- Body of a single-pole solar connector, 1,000 V, outdoors, V-0. It carries contact, seals and gland.
- Datum: mating shoulder, plus is rearward.
- Other half: mouth 9.7 × 5 deep, bore 8.1 × 23 with flats for 6.9. Latch slots outside a 12 sleeve take arms 6 wide, 11 long, 16.8 over barbs, catching at -7.1. Pull 25 N per latch; release 25 N at most.
- Pin: 4.0.
- O-ring: 7.1 × 1.6.
- Contact: 5.19 over corners; front stops at -14.5, 8 behind the nose's face. Its crimp, up to 6.2 across, lies from +11 to +17.4.
- Eight-sided spring ring: 7.41 over bends, 8.6 long, front at +0.5.
- Rubber plug: 11.6 × 4.8, squeezed to 4.0.
- Clamp ring: seats at +24, with four forward keys, 2.4 tapering to 1.4 wide, 1.85 long.
- Nut: M16 × 1.5, crests 14.4, stops at +12.
- 1,000,000 a year.

The latches must flex and everything else must stay put, in one piece. Unfilled PA6 V0, injection moulded, allows both: the arms taper from 1.46 to 0.98 mm and need about 13 N to sink the barbs by 0.55.

The mould parts through the arms, so its halves form the barbs, thread and O-ring groove. Slides form the bores, which widen both ways from the contact's stop. From there the rear bore steps up: 5.2 for the contact, 7.35 to grip the spring ring, 9.8 round the crimp and 11.6 for the plug.

The groove is 7.3 across, leaving the 1.6 cord 1.2 mm in the mouth. The nose's wall is thinnest at its flats, 0.76.

Behind the thread, a plain 14.0 end passes the nut's crests. Its four notches give the keys 0.15 play a side. Pockets thin the body to a 1.6 web.

The model, in FreeCAD:

```python
"""Housing."""

import math

import FreeCAD as App
import Part
from FreeCAD import Vector

DRAFT, EDGE_R, LEAD_IN = 0.5, 0.2, 0.25
SLOPE = math.tan(math.radians(DRAFT))
NOSE_D, NOSE_L, NOSE_AF = 8.0, 22.5, 6.9
COLLAR_D, COLLAR_L, COLLAR_BLEND = 9.2, 4.5, 0.35
GROOVE_D, GROOVE_W, GROOVE_X, GROOVE_R = 7.3, 2.1, -2.5, 0.4
BODY_D, BODY_L, BODY_AF = 18.8, 12.0, 11.0
WAIST_D, WAIST_FRONT_D, WAIST_FROM, WAIST_TO, FLARE_TO = 14.4, 12.0, 2.4, 5.8, 10.5
POCKET_FROM, POCKET_TO, POCKET_IN, POCKET_KNEE, POCKET_OUT = 1.8, 8.0, 4.9, 6.2, 7.1
POCKET_WEB = 1.6  # floor between opposite pockets
ARM_L, ARM_W, ARM_TIP, ARM_ROOT_R = 11.0, 6.0, 0.4, 0.6
ARM_IN_ROOT, ARM_IN_MID, ARM_OUT_ROOT, ARM_OUT_NECK = 6.1, 6.6, 7.6, 7.85
ARM_IN_TIP = 7.3
BARB_X, BARB_TOP, BARB_LAND, BARB_HOOK, BARB_R = -7.1, 8.4, 1.1, 0.7, 0.1
ENTRY_D, ENTRY_L, ENTRY_CHAMFER = 4.5, 1.5, 0.1
THROAT_D, BORE_D, RECESS = 4.2, 5.2, 8.0  # the socket stops on the step between them, at the clearance for 1000 V
SEAT_D, SEAT_X, SEAT_L = 7.35, 0.5, 9.5  # seat of the retaining ring
CHAMBER_D, CHAMBER_CONE, MOUTH_D, MOUTH_L = 9.8, 1.5, 11.6, 4.0  # crimp chamber and seal mouth
THREAD_D = 16.0
THREAD_L = 10.0
CROWN_D, CROWN_L = 14.0, 2.0  # plain end behind the thread; it passes the nut's crests of 14.4
KEYS = 4
KEY_W = 2.4
KEY_TIP = 1.4
KEY_PLAY = 0.15
BORE_X, CROWN_X = RECESS - NOSE_L, BODY_L + THREAD_L
HOUSING_END = CROWN_X + CROWN_L
MOUTH_X = HOUSING_END - MOUTH_L

ORIGIN, X, Y, Z = Vector(0, 0, 0), Vector(1, 0, 0), Vector(0, 1, 0), Vector(0, 0, 1)


def outline(*corners, grow=0):
    """Closed wire through (x, y) or (x, y, radius) corners; grow widens the rounded ones."""
    points = [Vector(x, y, 0) for x, y, *_ in corners]
    count = len(points)
    turns = []
    for i, (_, _, *radius) in enumerate(corners):
        p = points[i]
        if not radius:
            turns.append([p])
            continue
        r = radius[0]
        back = (points[i - 1] - p).normalize()
        ahead = (points[(i + 1) % count] - p).normalize()
        half = back.getAngle(ahead) / 2
        reach = r / math.tan(half)
        centre = p + (back + ahead).normalize() * (r / math.sin(half))
        turns.append([centre + (q - centre).normalize() * (r + grow)
                      for q in (p + back * reach, p, p + ahead * reach)])
    edges = []
    for i, turn in enumerate(turns):
        if len(turn) == 3:
            edges.append(Part.Arc(*turn).toShape())
        edges.append(Part.LineSegment(turn[-1], turns[(i + 1) % count][0]).toShape())
    return Part.Wire(edges)


def turned(*points):
    """Solid of revolution from (x, diameter) or (x, diameter, radius) points."""
    wire = outline(*[(x, d / 2, *radius) for x, d, *radius in points])
    return Part.Face(wire).revolve(ORIGIN, X, 360)


def prism(points, direction):
    """Straight extrusion of a polygon."""
    return Part.Face(Part.makePolygon(points + points[:1])).extrude(direction)


tip_taper, lean = 2 * SLOPE * (NOSE_L - COLLAR_L), SLOPE * BODY_D
entry_x, chamber_x = ENTRY_L - NOSE_L, SEAT_X + SEAT_L

# Body: flattened on both sides, where the waist and its two cones stand out
slab = Part.makeCylinder(BODY_D / 2, FLARE_TO, ORIGIN, X)
slab = slab.common(Part.makeBox(FLARE_TO, BODY_AF, 2 * BODY_D, Vector(0, -BODY_AF / 2, -BODY_D)))
waist = turned((0, 0), (BODY_L, 0), (BODY_L, BODY_D), (FLARE_TO, BODY_D), (WAIST_TO, WAIST_D),
               (WAIST_FROM, WAIST_D), (0, WAIST_FRONT_D))
housing = slab.fuse(waist).removeSplitter()

# Both shoulders are drafted from the parting
shoulders = [(0, 0), (lean, -BODY_D), (BODY_L - lean, -BODY_D), (BODY_L, 0), (BODY_L - lean, BODY_D), (lean, BODY_D)]
housing = housing.common(prism([Vector(x, y, -BODY_D) for x, y in shoulders], Vector(0, 0, 2 * BODY_D)))

# Two pockets in each side
pocket_depth = BODY_D / 2
corners = [(x, y, EDGE_R) for x, y in (
    (POCKET_FROM, POCKET_IN), (WAIST_TO, POCKET_IN), (POCKET_TO, POCKET_KNEE),
    (POCKET_TO, POCKET_OUT), (POCKET_FROM, POCKET_OUT))]
pocket_mouth = outline(*corners, grow=SLOPE * pocket_depth).translated(Vector(0, 0, pocket_depth))
pocket = Part.makeLoft([outline(*corners), pocket_mouth], True, True)
pockets = [p.translated(Vector(0, 0, POCKET_WEB / 2)).rotated(ORIGIN, X, side)
           for p in (pocket, pocket.mirror(ORIGIN, Y)) for side in (90, -90)]
housing = housing.cut(pockets)

# Nose, collar with the O-ring's groove, thread and crown
groove_from, groove_to = GROOVE_X - GROOVE_W / 2, GROOVE_X + GROOVE_W / 2
nose = turned((-NOSE_L, 0), (HOUSING_END, 0), (HOUSING_END, CROWN_D), (CROWN_X, CROWN_D),
              (CROWN_X - (THREAD_D - CROWN_D) / 2, THREAD_D), (FLARE_TO, THREAD_D), (FLARE_TO, COLLAR_D),
              (groove_to, COLLAR_D), (groove_to, GROOVE_D, GROOVE_R),
              (groove_from, GROOVE_D, GROOVE_R), (groove_from, COLLAR_D),
              (-COLLAR_L, COLLAR_D, EDGE_R), (-COLLAR_L, NOSE_D, COLLAR_BLEND), (-NOSE_L, NOSE_D - tip_taper, EDGE_R))
housing = housing.fuse(nose).removeSplitter()

# The nose's two keying flats
flat = prism([Vector(x, -NOSE_D, d / 2) for x, d in (
    (-NOSE_L, NOSE_AF - tip_taper), (-COLLAR_L, NOSE_AF), (-COLLAR_L, COLLAR_D), (-NOSE_L, COLLAR_D))],
    Vector(0, 2 * NOSE_D, 0))
housing = housing.cut([flat, flat.mirror(ORIGIN, Z)])

# Latch arms: tapered, with a long ramp, a hooked barb and a radius at the root
root_r = ARM_ROOT_R + EDGE_R
bulge = (root_r - math.sqrt(root_r ** 2 - ARM_ROOT_R ** 2 / 2)) / math.sqrt(2)
tip, ramp, land, barb, neck, heel, root_mid, root, inner, inner_mid = [Vector(x, -ARM_W / 2, z) for x, z in (
    (-ARM_L, ARM_IN_TIP),
    (-ARM_L, ARM_IN_TIP + ARM_TIP),
    (BARB_X - BARB_LAND, BARB_TOP),
    (BARB_X, BARB_TOP),
    (BARB_X - BARB_HOOK, ARM_OUT_NECK),
    (lean - ARM_ROOT_R, ARM_OUT_ROOT),
    (lean - ARM_ROOT_R / 2 + bulge, ARM_OUT_ROOT + ARM_ROOT_R / 2 - bulge),
    (lean, ARM_OUT_ROOT + ARM_ROOT_R),
    (lean, ARM_IN_ROOT),
    (-ARM_L / 2, ARM_IN_MID))]
arm_wire = Part.Wire(Part.makePolygon([tip, ramp, land, barb, neck, heel]).Edges + [
    Part.Arc(heel, root_mid, root).toShape(),
    Part.LineSegment(root, inner).toShape(),
    Part.Arc(inner, inner_mid, tip).toShape()])
arm = Part.Face(arm_wire).extrude(Vector(0, ARM_W, 0))
barb_edges = [e for e in arm.Edges
              if e.BoundBox.YLength > ARM_W / 2
              and e.CenterOfMass.x < BARB_X + 0.01
              and e.CenterOfMass.z > ARM_IN_TIP + ARM_TIP / 2]
arm = arm.makeFillet(BARB_R, barb_edges)
housing = housing.multiFuse([arm, arm.mirror(ORIGIN, Z)]).removeSplitter()

# Bore, stepping down from the seal mouth to the entry
bore_end_d = BORE_D + 2 * SLOPE * (SEAT_X - BORE_X)
bore = turned((-NOSE_L, 0), (HOUSING_END, 0), (HOUSING_END, MOUTH_D + 2 * LEAD_IN),
              (HOUSING_END - 2 * LEAD_IN, MOUTH_D + 2 * SLOPE * MOUTH_L),
              (MOUTH_X, MOUTH_D, LEAD_IN), (MOUTH_X, CHAMBER_D + 2 * SLOPE * (MOUTH_X - chamber_x), LEAD_IN),
              (chamber_x + CHAMBER_CONE, CHAMBER_D, LEAD_IN), (chamber_x, SEAT_D, LEAD_IN),
              (SEAT_X, SEAT_D), (SEAT_X, bore_end_d + 2 * LEAD_IN), (SEAT_X - LEAD_IN, bore_end_d),
              (BORE_X, BORE_D), (BORE_X, THROAT_D),
              (entry_x + ENTRY_CHAMFER, THROAT_D + 2 * SLOPE * (BORE_X - entry_x)), (entry_x, ENTRY_D),
              (ENTRY_CHAMFER - NOSE_L, ENTRY_D), (-NOSE_L, ENTRY_D + 2 * ENTRY_CHAMFER))
housing = housing.cut(bore)

# Notches for the clamp ring's keys
notch_w, notch_tip = KEY_W / 2 + KEY_PLAY, KEY_TIP / 2 + KEY_PLAY
notch = prism([Vector(HOUSING_END, -notch_w, 0), Vector(HOUSING_END, notch_w, 0),
               Vector(CROWN_X, notch_tip, 0), Vector(CROWN_X, -notch_tip, 0)], Vector(0, 0, CROWN_D))
housing = housing.cut([notch.rotated(ORIGIN, X, k * 360 / KEYS) for k in range(KEYS)])

result = housing.removeSplitter()
Part.show(result)
```
